- Joins a robot forearm's turning spindle to the wrist joint.
- Datum: wrist centre; x toward the hand.
- Spindle: steel, on the x axis. Its 10.06 mm seat lies between x = −24 and −17, with a 13 mm head in front, 1.5 mm thick, and a 3 mm cross hole along y at x = −20.5. A fixed collar lies behind x = −24.5.
- Wrist block: 24 mm high along z, tilting ±20° on a 10 mm axle along z. The axle is 32 mm long, with an M6 thread in each end, and must stand still.
- The palm's two cheeks, 32 mm apart inside, tilt with that block and pass beside this part.
- Loads: 90 N along x and 1.6 N m about x.
- Indoors; 50 a year.

A U-shaped block does this job, sintered in PA12. The loads are modest; clearance sets the sizes.

The gap is 24.6 mm, so the wrist block has 0.6 mm of play. The cheeks are 7.7 mm thick and reamed for the axle, which reaches 3.7 mm into each. Each cheek takes 45 N along x and 1600 / 28 = 57 N across, together 73 N, or 2 MPa over 10 × 3.7 mm. The M6 sunk heads seat in the axle's ends, so tightening them doesn't pinch the cheeks together. They finish 0.6 mm below the outer faces. The axle must not turn, and the heads don't clamp: in holes of its own 10 mm, nothing would surely hold it. So these are reamed to 9.95 mm, and the axle is pressed dry into both cheeks. The nylon then grips it with about 4.5 MPa, or 4.5 × 2 × π × 10 × 3.7 = 1050 N in all. The wrist block turns on it in two bushes, whose middles are 17 mm apart. Each takes 45 N along x and 1600 / 17 = 94 N across, together 104 N, so the block bears on the axle with 2 × 104 = 208 N. With like friction in cheeks and bushes, the axle stands still even if creep takes three quarters of that grip and leaves 260 N.

The fork is 26 mm wide. At 20° of tilt its chamfered front corner comes to 15.6 mm from the middle plane of the palm's cheeks, whose faces are at 16 mm.

The root is 7 mm thick, with a reamed 10 mm bore into which the spindle is pressed. A 3 mm cross pin, 24 mm long, carries the torque. At a mean radius of 8.5 mm, 1.6 N m puts 94 N on each side, or about 4.5 MPa on the nylon.

CAD program (CadQuery, mm):

```python
"""Wrist fork."""

import cadquery as cq

LEAD = 0.5  # lead-in chamfer
SUNK_HEAD, SUNK_DEPTH = 2.24, 0.62  # ISO 10642, times d
WRIST_AXLE = (10, 6, 32, 12)
SPACER_LEAD = 0.3
AXLE_TIGHT = 0.05  # the reamed holes under the axle that is pressed into them
PIVOT_BUSH = (12, WRIST_AXLE[0], 7, 18, 1)
FORK_PIN = -20.5
FORK_FROM, FORK_TO, FORK_ROOT, FORK_WIDE, FORK_IN, FORK_OUT = -24, 11, -17, 26, 12.3, 20


def axle_heads(sizes):
    """From the middle of an axle to the tops of its screws, whose cones seat in its ends."""
    _, d, long, _ = sizes
    return long / 2 - SPACER_LEAD + SUNK_DEPTH * d


def axle_seat(sizes, span):
    """Through both cheeks of a fork, with a countersink on each side."""
    hole, d, _, _ = sizes
    r, head_r = (hole - AXLE_TIGHT) / 2, SUNK_HEAD * d / 2
    head = axle_heads(sizes)
    sunk = head - (head_r - r) * SUNK_DEPTH * d / (head_r - d / 2)
    return (
        cq.Workplane("XZ")
        .polyline([
            (0, -span / 2), (head_r, -span / 2), (head_r, -head), (r, -sunk),
            (r, sunk), (head_r, head), (head_r, span / 2), (0, span / 2),
        ])
        .close()
        .revolve(360, (0, 0), (0, 1))
    )


# The gap between the cheeks, with the lead-in at its mouth
gap = (
    cq.Workplane("XZ")
    .polyline([
        (FORK_ROOT, -FORK_IN), (FORK_TO - 3 * LEAD, -FORK_IN), (FORK_TO, -FORK_IN - LEAD),
        (FORK_TO, FORK_IN + LEAD), (FORK_TO - 3 * LEAD, FORK_IN), (FORK_ROOT, FORK_IN),
    ])
    .close()
    .extrude(FORK_WIDE / 2, both=True)
)

fork = (
    cq.Workplane("YZ", origin=(FORK_FROM, 0, 0))
    .rect(FORK_WIDE, 2 * FORK_OUT)
    .extrude(FORK_TO - FORK_FROM)
    .edges("|X")
    .fillet(4)
    .faces(">X")
    .edges()
    .chamfer(1)
    .cut(gap)
)

# The pivot's bore and the cross pin's, each with a lead-in
fork = (
    fork.copyWorkplane(cq.Workplane("YZ", origin=(FORK_ROOT, 0, 0)))
    .cskHole(PIVOT_BUSH[1], PIVOT_BUSH[1] + 2 * LEAD, 90, depth=FORK_ROOT - FORK_FROM)
    .copyWorkplane(cq.Workplane("ZX", origin=(FORK_PIN, FORK_WIDE / 2, 0)))
    .cskHole(3, 3 + 2 * 0.3, 90, depth=FORK_WIDE)
)

result = fork.cut(axle_seat(WRIST_AXLE, 2 * FORK_OUT))
```
